Where a drone's leg passes its battery tray, a clamp ties the two together so that the leg can't spread on landing. Take as datum the leg's axis 4 mm below the tray's underside: the leg is a 20 mm thin-walled tube leaning 19° with its foot outward, the tray's edge is 14.8 mm inboard, and its 3.2 mm hole for an M3 screw from above is 25 mm inboard. A separate cap closes round the leg's outer side, with its flat 0.2 mm outboard of the datum and 2.7 mm holes for M2.5 screws 14.2 mm to either side; the leg pulls outward with up to 150 N, a camera needs the space more than 12 mm below the tray, and 600 are made a year.

The pull runs level from the leg to the tray's screw, so a flat piece lying against the tray's underside carries it directly. I profile it from 6061 plate, 8 mm thick, which stays out of the camera's space and gives the M3 screw 8 mm of thread.

A bar 14 mm wide reaches 36 mm inboard. It lies under the tray on both sides of the screw, so one screw is enough; the leg itself keeps the clamp from turning.

At the outer end is half a seat, bored 20.1 mm at 19° so that it bears along the tube and doesn't dent it with an edge. The face stops 0.2 mm short of the leg's axis. With the cap's own 0.2 mm that leaves a gap of 0.4 mm, and the screws close on the tube before the halves meet. Two lugs, 6.3 mm thick, carry the M2.5 threads.

The model, in CadQuery:

```python
"""Leg clamp. Its origin is on the leg's axis, x outward."""

import cadquery as cq

SEAT_PLAY = 0.1  # bores over their stock tubes
EAR_R = 2.6
SPLAY = 19
LEG_D = 20
CLAMP_T = 8
CLAMP_BAR = (36, 14)
CLAMP_R = 12.5
CLAMP_GAP = 0.4
CLAMP_Y = 14.2
CLAMP_LUGS = (6.5, 4.5)
CLAMP_SCREW = -25


def clamp_lugs(start, length):
    """The two screw lugs of a leg clamp's half, along x."""
    return (
        cq.Workplane("YZ")
        .workplane(offset=start)
        .slot2D(2 * CLAMP_Y + 2 * EAR_R, 2 * EAR_R)
        .extrude(length)
    )


bar = cq.Workplane("XY").box(*CLAMP_BAR, CLAMP_T).translate((-CLAMP_BAR[0] / 2, 0, 0))
part = (
    cq.Workplane("XY")
    .cylinder(CLAMP_T, CLAMP_R)
    .union(bar)
    .edges("|Z")
    .filter(lambda e: e.Center().x > 1 - CLAMP_BAR[0] and abs(e.Center().y) > 1)
    .fillet(4)
    .edges("|Z and <X")
    .fillet(2)
)

other_half = (
    cq.Workplane("YZ")
    .workplane(offset=-CLAMP_GAP / 2)
    .rect(4 * CLAMP_R, 2 * CLAMP_T)
    .extrude(2 * CLAMP_R)
)
part = part.cut(other_half).union(
    clamp_lugs(-CLAMP_LUGS[0], CLAMP_LUGS[0] - CLAMP_GAP / 2)
)

leg = (
    cq.Workplane("XY")
    .cylinder(4 * CLAMP_T, (LEG_D + SEAT_PLAY) / 2)
    .rotate((0, 0, 0), (0, 1, 0), -SPLAY)
)
lug_screws = (
    cq.Workplane("YZ")
    .pushPoints([(s * CLAMP_Y, 0) for s in (1, -1)])
    .circle(2.5 / 2)
    .extrude(-CLAMP_T)
)
bar_screw = (
    cq.Workplane("XY")
    .cylinder(2 * CLAMP_T, 3 / 2)
    .translate((CLAMP_SCREW, 0, 0))
)

result = part.cut(leg).cut(lug_screws).cut(bar_screw)
```
